Design the side plate of a breakaway hinge on a wash arm; one sits on each side. The hinge axis is the datum. A 15.85 mm pin passes through, and springs on it clamp the plates together with 6.8 kN. A friction ring, 76 mm outside and 40 mm inside, is bonded to the inner face and passes 62 N m into each plate, with a pull of 0.85 kN. As the hinge leaves its detent, the pin also pushes each plate sideways with 0.3 kN. The plate is fixed to a 60 mm wide steel block that runs from 58 to 217 mm below the axis and is bored 40 mm along its middle. On the centre line, an M8 × 1 switch sits 62 mm below. Two M6 spacers for a hood stand 135 mm below, 24 mm apart. Wet; 400 yearly.

The friction ring needs backing over its whole face, so the plate's eye is 76 mm across. Below it the plate narrows to the block's 60 mm and ends 175 mm under the axis.

Four M6 screws, 44 mm apart across and 90 mm along, stand 22 mm off the centre line, beside the block's bore. The sideways push acts 115 mm above their middle and adds 35 N m to the torque. Together these turn the plate with 480 N on each screw; the push itself adds 75 N and the pull 210 N. That makes at most 0.66 kN on one screw, which the clamping friction carries: 6 kN of preload at a friction of 0.15 holds 0.9 kN.

I use 6 mm 304, laser cut. The switch and the spacers then get 6 mm of thread without nuts behind. The pin hole is reamed to 16 mm. Both plates are alike, so the switch hole in one of them stays empty.

The 6.8 kN clamp tries to dish the eye. That has to be tested, because a dished plate would load only part of the ring.

CAD program (OpenSCAD, mm):

```openscad
// Link.

$fn = 192;

eps = 0.01;

HINGE_D = 16;
BLOCK = 60;
UPPER_DETENT_SEAT = 66;
UPPER_DETENT_RING_D = 76;
LINK_T = 6;
LINK_L = 175;
LINK_SCREWS = grid(44, 90, 0, -115);
LINK_HOLE = 6.2;
SWITCH_OFF = 4;
HOOD_SCREWS = [for (s = [-1, 1]) [s * 12, -135]];
hood = true;

eye = UPPER_DETENT_RING_D / 2;
shoulder = eye > BLOCK / 2 ? -15 : -35;
neck = -58;
corner_r = 3;

// The four corners of a hole pattern.
function grid(dx, dy, x = 0, y = 0) =
    [for (i = [-1, 1], j = [-1, 1]) [x + i * dx / 2, y + j * dy / 2]];

// Cuts through the link at each point.
module holes(points, d) {
    for (p = points)
        translate([p[0], p[1], -LINK_T / 2 - eps])
            cylinder(d = d, h = LINK_T + 2 * eps);
}

module outline() {
    circle(eye);

    // Taper from the eye to the bar
    polygon([
        [eye, 0], [eye, shoulder], [BLOCK / 2, neck],
        [-BLOCK / 2, neck], [-eye, shoulder], [-eye, 0]
    ]);

    // Bar, with its end corners rounded
    hull() {
        translate([-BLOCK / 2, neck])
            square([BLOCK, shoulder - neck]);
        for (s = [-1, 1])
            translate([s * (BLOCK / 2 - corner_r), -LINK_L + corner_r])
                circle(corner_r);
    }
}

module link() {
    difference() {
        translate([0, 0, -LINK_T / 2])
            linear_extrude(LINK_T)
                outline();
        holes([[0, 0]], HINGE_D);
        holes(LINK_SCREWS, LINK_HOLE);
        holes([[0, SWITCH_OFF - UPPER_DETENT_SEAT]], 8);  // M8 x 1, for a release switch
        if (hood)
            holes(HOOD_SCREWS, 6);
    }
}

link();
```
